Users of a benchtop centrifuge want to spin loose 0.2 ml tubes, which need a 6.2 mm hole, in rotor places made for 1.5 ml tubes. Each place is an 11 mm hole, eased to 11.4 mm at its mouth, square through a 4.2 mm wall that slopes at 45°; the mouths lie 32 mm from the rotor's axis, with 16.6 mm between neighbouring centres, and see about 1,800 g at 7000 rpm. The part that fills the gap is put in and taken out by hand, gets wiped with 70% ethanol, and must not upset the balance when opposite places are filled alike; a machine comes with twelve, which makes 120,000 a year.

A plain round sleeve does this, injection moulded in polypropylene. PP withstands ethanol, and it is light, which counts here: the sleeve weighs about 0.7 g, and with its centre 35 mm from the axis it already pulls with 0.0007 × 0.035 × 733² = 13 N.

A collar 13 mm across and 1.2 mm thick stops the sleeve on the rotor's wall, since the hole's mouth is only 11.4 mm wide. The body is 10.8 mm across, 0.2 mm less than the hole, so it drops in by hand. It is 12 mm long overall and reaches well through the 4.2 mm wall, which keeps it in line with the hole.

The bore is 6.2 mm at the collar, with a small chamfer to lead the tube in. From there the bore widens and the outside narrows by 0.5° a side, so both release in one straight pull. The wall stays between 2.1 and 2.3 mm, so it cools evenly. Being round, the sleeve can go in at any angle without changing the balance.

CAD program (FreeCAD, mm):

```python
"""Small adapter."""

import math
import FreeCAD as App
import Part
from FreeCAD import Vector

STRIP_D = 6.2
ADAPTER_D, ADAPTER_L, ADAPTER_COLLAR = 10.8, 12, (13, 1.2)  # outside as a tube 1.5
ADAPTER_BORES = {"Large adapter": 8.1, "Small adapter": STRIP_D}  # tube 0.5 hole, tube 0.2 hole


def tan(degrees):
    return math.tan(math.radians(degrees))


def turned(*points):
    """A profile of (r, z), revolved about z."""
    profile = Part.makePolygon([Vector(r, 0, z) for r, z in points + points[:1]])
    return Part.Face(profile).revolve(Vector(0, 0, 0), Vector(0, 0, 1), 360)


def make_adapter(bore):
    """Collar down."""
    (collar, high), lean = ADAPTER_COLLAR, ADAPTER_L * tan(0.5)
    part = turned((bore / 2, 0.2), (bore / 2 + 0.2, 0), (collar / 2, 0), (collar / 2, high), (ADAPTER_D / 2, high), (ADAPTER_D / 2 - lean, ADAPTER_L), (bore / 2 + lean, ADAPTER_L))
    top_edges = [e for e in part.Edges if abs(e.CenterOfMass.z - ADAPTER_L) < 0.01]
    outer_edge = max(top_edges, key=lambda e: e.Length)
    return part.makeFillet(0.5, [outer_edge])


small_adapter = make_adapter(ADAPTER_BORES["Small adapter"])

result = small_adapter
Part.show(result)
```
